A robot's forward camera and its inertial unit need one common mount, so that their positions to each other stay fixed. The datum is on the sensor deck, on the mount's centre line, straight below the camera's back face.

- Camera: 30 mm cube, 67 g with its lens, looking forward. Its axis is 73 mm up. Two M3 threads in its back sit 10 mm to either side, and its lead leaves from the middle of the back.
- Inertial unit: 56 x 30 x 8 mm, lying flat and centred 17 mm ahead. Two M3 clearance holes are 44 mm apart; its lead leaves to the rear, 25 mm up.
- Deck: two M4 clearance holes at ±35 mm, 17 mm ahead.

A neighbouring sensor's mount stands 44 mm to one side, or 42 mm from a height of 24 mm up, and the deck above is at 95 mm. Allow for 5 g shocks and damp air. Ten a year.

One printed PA12 piece joins the two sensors with no adjustable joint between them. At ten a year printing needs no tool, and it makes base and upright together.

The base is 84 x 56 mm and 20 mm high, which puts the inertial unit level with its lead's exit. It is hollow from below, with a 3 mm roof, while solid material stays round the screws. Pilot holes of 2.3 mm take tapping screws for the unit. Two M4 holes run right through the base outside it, so the stand comes off with the unit in place.

The upright is 6 mm thick and tapers from 70 mm at its foot. It ends 88 mm up, 7 mm below the deck. Two 10 mm holes pass the leads. At 5 g the camera pushes with 3.3 N, which bends the section at the lower hole to about 0.5 MPa.

The model, in build123d:

```python
"""Camera stand.

The origin is the middle of the base's underside, 4 mm ahead of the brief's datum; y runs to the rear and z up.
"""

from build123d import *

X = Vector(1, 0, 0)
Y = Vector(0, 1, 0)
CUT = Mode.SUBTRACT


def pair(x, y=0):
    """A point and its mirror image across x = 0."""
    return [(x, y), (-x, y)]


def mirrored(half):
    """A whole outline from its half at +x."""
    return half + [(-p[0], *p[1:]) for p in reversed(half) if p[0]]


CLEAR = {3: 3.4, 4: 4.5, 5: 5.5, 6: 6.6, 8: 9}
PILOT = {2.9: 2.3, 4.2: 3.3}
SENSOR_Z = 605
SENSOR_T = 3
SENSOR_TOP = SENSOR_Z + SENSOR_T
STAND = (84, 56, 20)
STAND_WALL_Y = 4
STAND_SCREWS = pair(35, -13)
EYE_Z = 681
EYE_BOX = 30
EYE_SCREWS = pair(10)
IMU_Y = -13
IMU_SCREWS = pair(22)
WALL = 3


def outline(points, plane=Plane.XY):
    """A face through (x, y) or (x, y, corner radius) points."""
    with BuildSketch(plane) as sketch:
        Polygon(*[p[:2] for p in points], align=None)
        for x, y, radius in (p for p in points if len(p) == 3):
            fillet(sketch.vertices().sort_by_distance((x, y, 0))[0], radius)
    return sketch.sketch


def bores(points, diameter, z0, z1, plane=Plane.XY, mode=CUT):
    """Round holes from z0 to z1 at points of a plane; with Mode.ADD, bosses."""
    with Locations(*[Location(plane) * Pos(x, y, (z0 + z1) / 2) for x, y in points]):
        Cylinder(diameter / 2, abs(z1 - z0), mode=mode)


def slab(length, width, z0, z1, radius=0, at=(0, 0), plane=Plane.XY, mode=Mode.ADD):
    """A rectangle with round corners, extruded from z0 to z1."""
    corners = [(at[0] + i * length / 2, at[1] + j * width / 2, radius)[: 3 if radius else 2] for i, j in ((1, 1), (-1, 1), (-1, -1), (1, -1))]
    extrude(outline(corners, plane.offset(z0)), z1 - z0, dir=plane.z_dir, mode=mode)


FACING = Plane(origin=(0, 0, 0), x_dir=X, z_dir=-Y)  # x across, y up, z to the front
EYE_UP = EYE_Z - SENSOR_TOP
IMU_HOLES = [(x, IMU_Y + y) for x, y in IMU_SCREWS]

with BuildPart() as stand:
    slab(*STAND[:2], 0, STAND[2], 5)
    extrude(outline(mirrored([(STAND[0] / 2 - 7, STAND[2]), (EYE_BOX / 2 + 3, EYE_UP + EYE_BOX / 2, 5)]), FACING.offset(-STAND_WALL_Y)), 6, dir=Y)
    slab(30, STAND[1] - 10, 0, STAND[2] - WALL, 4, mode=CUT)
    bores([(x, EYE_UP) for x, _ in EYE_SCREWS], CLEAR[3], -STAND_WALL_Y, -STAND_WALL_Y - 6, FACING)
    bores([(0, EYE_UP), (0, STAND[2] + 6)], 10, -STAND_WALL_Y, -STAND_WALL_Y - 6, FACING)
    bores(STAND_SCREWS, CLEAR[4], 0, STAND[2])
    bores(IMU_HOLES, PILOT[2.9], STAND[2] - 12, STAND[2])

result = stand.part
```
